This plate closes the top of a spraying drone's hub and ties six arm clamps together. Datum: hub centre, with 0° toward the nose.

- Clamps lie at 30°, 90° and so on, 50 mm wide. Each has four M3 screws, 114 and 158 mm out and 22 mm either side of the arm's axis.
- On each arm's axis, 124 mm out, a screw head 5.5 mm across and 3 mm high stands on the clamp. A key must reach it from above.
- A twelve-sided hatch lies in the plate's middle: flats 84 mm out toward the arms, 88 mm between them, corners R8.
- The canopy's inside is 171 mm out toward the arms and 165 mm between them.
- A 2.5 mm lead passes down 150 mm out at 0°.
- Electronic units up to 40 × 53 mm are stuck on 120 mm out, at 60°, 120° and 240°, and an 18 mm mast foot 99 mm out at 0°.
- Each clamp pushes inward with up to 1.75 kN.
- 300 a year.

The load lies in the plate's own plane, so a flat sheet does the job. I use 2 mm 6061-T6, laser cut and anodised; a new outline then needs no tool. Four screws share 1.75 kN, about 440 N each, which on 3 × 2 mm is 73 MPa in bearing.

The outline stops at 166 mm toward the arms and 161 mm between them, 4 to 5 mm inside the canopy. The middle opening follows the hatch with a 1 mm gap.

A 38 × 30 mm window over each clamp clears the screw head and lets the key in. It leaves at least 7.8 mm of metal between its rounded corners and the clamp screws' holes.

A scallop 56 mm wide at the nose passes the lead. The tail has the same one, so the plate fits either way round. The land between opening and rim stays whole where the units are stuck on.

CAD program (CadQuery, mm):

```python
"""Top plate."""

import math
import cadquery as cq

ARM_ANGLES = [30 + 60 * k for k in range(6)]
CLEAR = {2.5: 2.9, 3: 3.4, 4: 4.5, 6: 6.6}
CLAMP_ROWS = (114, 158)
CLAMP_SCREW_Y = 22
PLATE_T, PLATE_ARM, PLATE_SIDE, PLATE_CORNER = 2, 166, 161, 8
PLATE_WINDOW_X = 138
PLATE_WINDOW = (38, 30, 8)
HATCH_ARM = 84
HATCH_SIDE = 88
HATCH_GAP = 1
SCALLOP_DEPTH, SCALLOP_W = 16, 56


def pairs(xs, y):
    return [(x, s * y) for x in xs for s in (-1, 1)]


def turn(points, angles):
    """The points, repeated about the hub's centre."""
    return [
        (x * math.cos(a) - y * math.sin(a), x * math.sin(a) + y * math.cos(a))
        for a in map(math.radians, angles)
        for x, y in points
    ]


def twelve(arm, side, corner):
    """The hub's outline: six sides that face the arms, six between them."""
    half = 2 * side - arm * math.sqrt(3)
    points = turn([(arm, -half), (arm, half)], ARM_ANGLES)
    return cq.Sketch().polygon(points + points[:1]).vertices().fillet(corner)


PLATE_SCREWS = turn(pairs(CLAMP_ROWS, CLAMP_SCREW_Y), ARM_ANGLES)


def plate_blank():
    """The plate's outline, with a window at each clamp."""
    length, width, corner = PLATE_WINDOW
    windows = (
        cq.Workplane("XY")
        .polarArray(PLATE_WINDOW_X, ARM_ANGLES[0], 360, 6)
        .rect(length, width)
        .extrude(PLATE_T)
        .edges("|Z")
        .fillet(corner)
    )
    return (
        cq.Workplane("XY")
        .placeSketch(twelve(PLATE_ARM, PLATE_SIDE, PLATE_CORNER))
        .extrude(PLATE_T)
        .cut(windows)
    )


scallops = (
    cq.Workplane("XY")
    .polarArray(PLATE_SIDE + SCALLOP_DEPTH, 0, 360, 2)
    .rect(4 * SCALLOP_DEPTH, SCALLOP_W)
    .extrude(PLATE_T)
    .edges("|Z")
    .fillet(SCALLOP_DEPTH / 2)
)

hatch = (
    cq.Workplane("XY")
    .placeSketch(twelve(HATCH_ARM + HATCH_GAP, HATCH_SIDE + HATCH_GAP, PLATE_CORNER + HATCH_GAP))
    .extrude(PLATE_T)
)

plate = (
    plate_blank()
    .cut(scallops)
    .cut(hatch)
    .faces(">Z")
    .workplane(origin=(0, 0, 0))
    .pushPoints(PLATE_SCREWS)
    .hole(CLEAR[3])
)

result = plate
```
